- Rotating top of a drone's outrunner motor: joins the magnet ring to the shaft, and the propeller sits on it.
- Heights are from the motor's mounting face, in mm.
- Magnet ring: 148 outside, 143 inside, top edge at 58, 570 g, to be bonded.
- Stator inside the ring: 1 mm of air to the magnets; windings reach 52.5.
- Shaft: 20.01 diameter. Its 54 flange has its top face at 66, with four M6 threads on a 40 circle.
- Propeller hub: 64 diameter, seats at 73. Its screws pass through this part into the flange.
- 20 N m at full thrust, at 3,000 rpm.
- The windings need air through the motor. Dust and showers.
- 120 a year.

With only 1 mm of air at the magnets, the ring's seat and the shaft's bore must run true to each other. So the bell is turned from 6061-T6, with spigot, recess and bore cut in one chucking. The spigot is 142.95 mm and 4 mm long, which leaves a thin glue gap in the ring. The bore is 19.98 mm, a press fit on the shaft.

The web is 4 mm thick, from 66 to 70 mm. A 64 mm boss lifts the propeller to 73 mm, so its screws clamp 7 mm of solid metal against the flange.

Six windows let air in and leave spokes 14 mm wide. At 20 N m each spoke carries about 20 / 0.038 / 6 = 88 N at its inner end, which is very little. Twelve 5 mm holes in the rim, above the ring, let warm air out sideways. Black anodising finishes it.

The part in OpenSCAD (millimetres):

```openscad
/* Motor bell. */

$fn = 180;
eps = 0.01;

CLEAR_M6 = 6.6;  // clearance hole
MOTOR_D = 148;
BEARING_BORE = 20;
RING_TOP = 58;
RING_T = 2.5;
BELL_SPIGOT = 4;
BELL_WALL = 5;
BELL_WEB_Z = 66;
BELL_TOP = 70;
BELL_BOSS_D = 64;
HUB_Z = 73;
BELL_WINDOW = [38, 63, 6, 14];  // inner radius, outer radius, count, spoke
BELL_VENTS = 12;
BELL_VENT_D = 5;
SHAFT_D = BEARING_BORE + 0.01;
PROP_PCD = 40;

BELL_SPIGOT_D = MOTOR_D - 2 * RING_T - 0.05;
BELL_BORE = SHAFT_D - 0.03;  // pressed on the shaft
BELL_VENT_Z = (RING_TOP + BELL_WEB_Z) / 2;
TOP_CHAMFER = 1.5;
SPIGOT_CHAMFER = 0.5;

module circle_of(pcd, count = 4, start = 45) {
    for (k = [0 : count - 1])
        rotate([0, 0, start + 360 * k / count])
            translate([pcd / 2, 0, 0])
                children();
}

module spoked_windows(inner, outer, count, spoke, corner = 5.5) {
    offset(r = corner) offset(delta = -corner)
        difference() {
            circle(r = outer);
            circle(r = inner);
            for (k = [0 : count - 1])
                rotate(360 * k / count)
                    translate([0, -spoke / 2])
                        square([outer + 1, spoke]);
        }
}

module bell_body() {
    bore_r = BELL_BORE / 2;
    inner_r = MOTOR_D / 2 - BELL_WALL;
    spigot_r = BELL_SPIGOT_D / 2;
    spigot_z = RING_TOP - BELL_SPIGOT;

    rotate_extrude()
        polygon([
            [bore_r, BELL_WEB_Z],
            [inner_r, BELL_WEB_Z],
            [inner_r, spigot_z],
            [spigot_r - SPIGOT_CHAMFER, spigot_z],
            [spigot_r, spigot_z + SPIGOT_CHAMFER],
            [spigot_r, RING_TOP],
            [MOTOR_D / 2, RING_TOP],
            [MOTOR_D / 2, BELL_TOP - TOP_CHAMFER],
            [MOTOR_D / 2 - TOP_CHAMFER, BELL_TOP],
            [BELL_BOSS_D / 2, BELL_TOP],
            [BELL_BOSS_D / 2, HUB_Z],
            [bore_r, HUB_Z]
        ]);
}

difference() {
    bell_body();

    // windows in the web
    translate([0, 0, BELL_WEB_Z - eps])
        linear_extrude(height = BELL_TOP - BELL_WEB_Z + 2 * eps)
            spoked_windows(BELL_WINDOW[0], BELL_WINDOW[1], BELL_WINDOW[2], BELL_WINDOW[3]);

    // propeller screws
    circle_of(PROP_PCD)
        translate([0, 0, BELL_WEB_Z - eps])
            cylinder(d = CLEAR_M6, h = HUB_Z - BELL_WEB_Z + 2 * eps);

    // vents through the wall
    translate([0, 0, BELL_VENT_Z])
        circle_of(MOTOR_D, BELL_VENTS, 0)
            rotate([0, 90, 0])
                cylinder(d = BELL_VENT_D, h = 4 * BELL_WALL, center = true, $fn = 96);
}
```
